When power fails, a robot drive's motor shaft has to be caught by a pin, and this is the wheel that the pin catches. It sits loosely on a 30 mm shaft turning at up to 2000 rpm, squeezed with 910 N between a friction washer and disc springs 46.5 mm across, so that it slips at about 5 N m. The pin stands parallel to the shaft at 42 mm radius. Its 4 mm stem is always beside the wheel; its 10 mm head waits below and rises 2.5 mm to block it. The shaft may turn no more than 70° before it is caught. The blow at full speed is estimated at 3.3 kN. The stack leaves 2 mm of thickness, and 8,000 wheels are used a year.

Six arms catch the shaft within 60°. A flat outline 2 mm thick is blanked from C45 and then hardened, for the blow and for wear on the friction faces.

The arms end at 39.6 mm radius, 0.4 mm clear of the pin's stem. The head reaches in to 37 mm, so it overlaps them by 2.6 mm. The tips are 4 mm wide, which leaves the head wide gaps to rise into.

From the tip each arm flares 20° a side into a 10 mm root radius. The worst section lies near 31.5 mm radius, 9.9 mm wide: 3300 × 6.8/(2 × 9.9²/6) = 690 MPa, which hardened steel bears. A straight 4 mm arm would see several thousand MPa at its root and break.

The hub reaches about 25 mm radius, just enough to cover the disc springs. A light wheel strikes the pin more softly.

The part in CadQuery (millimetres):

```python
"""Large brake star wheel."""

import math
import cadquery as cq


def tan(angle):
    return math.tan(math.radians(angle))


def evenly(count, first=0):
    return tuple(first + 360 * k / count for k in range(count))


BRAKE_CLEAR = 0.4
BRAKE_STEM = 4
STAR_ARMS, STAR_ARM, STAR = 6, 4, 2
STAR_FLARE, STAR_ROOT, STAR_CORNER = 20, 10, 1  # an arm widens from its tip into a round root, and bears the pin's blow at full speed

rear = (30, 47, 9)  # bore, outside, width
discs_outside = 46.5
pin_r = 42

root, tip, half = math.ceil(discs_outside / 2) + 1, pin_r - BRAKE_STEM / 2 - BRAKE_CLEAR, STAR_ARM / 2
foot = half + (tip - root) * tan(STAR_FLARE)


def star_outline():
    """Corners of the star wheel. Its hub just covers the disc springs, so that it strikes the pin lightly."""
    arm = ((root, -foot), (tip, -half), (tip, half), (root, foot))
    turns = [(math.cos(math.radians(a)), math.sin(math.radians(a))) for a in evenly(STAR_ARMS)]
    return [(x * c - y * s, x * s + y * c) for c, s in turns for x, y in arm]


star = cq.Workplane("XY").polyline(star_outline()).close().extrude(STAR)
star = star.edges("|Z").filter(lambda e: math.hypot(e.Center().x, e.Center().y) < tip).fillet(STAR_ROOT)
star = star.edges("|Z").filter(lambda e: math.hypot(e.Center().x, e.Center().y) > tip).fillet(STAR_CORNER)
star = star.cut(cq.Workplane("XY").circle(rear[0] / 2 + 0.1).extrude(STAR))

result = star
```
